To tell a wiper's control board when the arm is parked, two sliding contacts touch a flat brass ring that turns below it, always the same way, about 42 times a minute. The board's underside is 12.3 mm above the ring, the board is 1.6 mm thick with 1.3 mm solder holes, and the tracks run at 24 and 30 mm radius; both contacts pass through one window, 10 mm wide across the tracks, which reaches 8.5 mm behind the point of touch and 2.4 mm ahead of it. The current is a small signal, grease may be about, the contact should bear a few tenths of a millimetre of height error, and we need 300,000 a year.

Height errors call for a soft spring, so I use a long, thin strip: phosphor bronze, 0.3 mm thick and 2.5 mm wide, blanked and formed on a multi-slide. It drops from the board, then runs aslant at 35° to the ring, 7 mm ahead of its root. Upright and slope bend together, at about 1.1 N per mm, so 0.2 mm of error changes the force by only 0.22 N. At 1 N the full strip sees 7 / 0.0375 = 187 MPa. The weak spot is the narrow tail where it enters the board, with 7 / 0.015 = 467 MPa; that takes spring-hard strip and a life test.

A strip that reached 12.3 mm below its shoulders, just the board's height above the ring, would touch with no force, and the least extra gap would open the contact. So the strip is formed 0.9 mm deeper, to 13.2 mm; fitting it bends it up by 0.9 mm, which gives 0.9 x 1.1 = about 1 N. A gap 0.3 mm too wide still leaves 0.6 x 1.1 = 0.66 N; one 0.3 mm too narrow makes it 1.32 N, with 616 MPa in the tail, which the life test must cover.

The ring moves from root to tip, so the finger trails and can't dig in. Its toe turns up again and ends 1.8 mm past the point of touch, inside the window. Once the strip is pressed, the toe slides about 0.9 mm ahead, under the window's edge; the roof there is 4 mm above the ring, and the toe rises less than 2 mm. Bends have a 1 mm inner radius, over three thicknesses.

The top narrows to a 1 mm tail for the hole. The shoulders stop under the board and set the height.

CAD program (CadQuery, mm):

```python
"""Contact finger."""

from math import cos, radians, sin, tan
import cadquery as cq


def polar(r, angle, centre=(0, 0)):
    return centre[0] + r * cos(radians(angle)), centre[1] + r * sin(radians(angle))


MOTOR_Z = 26
WHEEL_W = 8
WHEEL_Z = MOTOR_Z - WHEEL_W / 2
BOARD_Z = 42.3
FINGER_T = 0.3
FINGER_W = 2.5
FINGER_REACH = 7
FINGER_PRESS = 0.9  # formed this far below the ring's face; fitting bends it up, for about 1 N
FINGER_BEND, FINGER_SLOPE, FINGER_TOE, TAIL_W, TAIL_L = 1, 35, 1.4, 1, 3


def finger_profile():
    """The free strip from the side: down from the board, aslant to just below the park ring's face at the origin, and up again."""
    inner, outer = FINGER_BEND, FINGER_BEND + FINGER_T
    top = BOARD_Z + TAIL_L - WHEEL_Z - WHEEL_W
    # Centres of the upper and lower bends
    x = -FINGER_REACH + FINGER_BEND + FINGER_T / 2
    upper = (x, outer - FINGER_PRESS - x * tan(radians(FINGER_SLOPE)))
    lower = (0, outer - FINGER_PRESS)
    start, end = 270 - FINGER_SLOPE, 270 + FINGER_SLOPE
    middle = (180 + start) / 2
    return (
        cq.Workplane("XZ")
        .moveTo(-FINGER_REACH - FINGER_T / 2, top)
        .lineTo(*polar(outer, 180, upper))
        .threePointArc(polar(outer, middle, upper), polar(outer, start, upper))
        .lineTo(*polar(outer, start, lower))
        .threePointArc(polar(outer, 270, lower), polar(outer, end, lower))
        .lineTo(*polar(FINGER_TOE, FINGER_SLOPE, polar(outer, end, lower)))
        .lineTo(*polar(FINGER_TOE, FINGER_SLOPE, polar(inner, end, lower)))
        .lineTo(*polar(inner, end, lower))
        .threePointArc(polar(inner, 270, lower), polar(inner, start, lower))
        .lineTo(*polar(inner, start, upper))
        .threePointArc(polar(inner, middle, upper), polar(inner, 180, upper))
        .lineTo(-FINGER_REACH + FINGER_T / 2, top)
        .close()
    )


part = finger_profile().extrude(FINGER_W / 2, both=True)

shoulder = BOARD_Z - WHEEL_Z - WHEEL_W
notches = (
    cq.Workplane("XY", origin=(-FINGER_REACH, 0, shoulder))
    .pushPoints([(0, side * (TAIL_W + FINGER_W) / 2) for side in (-1, 1)])
    .rect(2, FINGER_W)
    .extrude(5)
)

result = part.cut(notches)
```
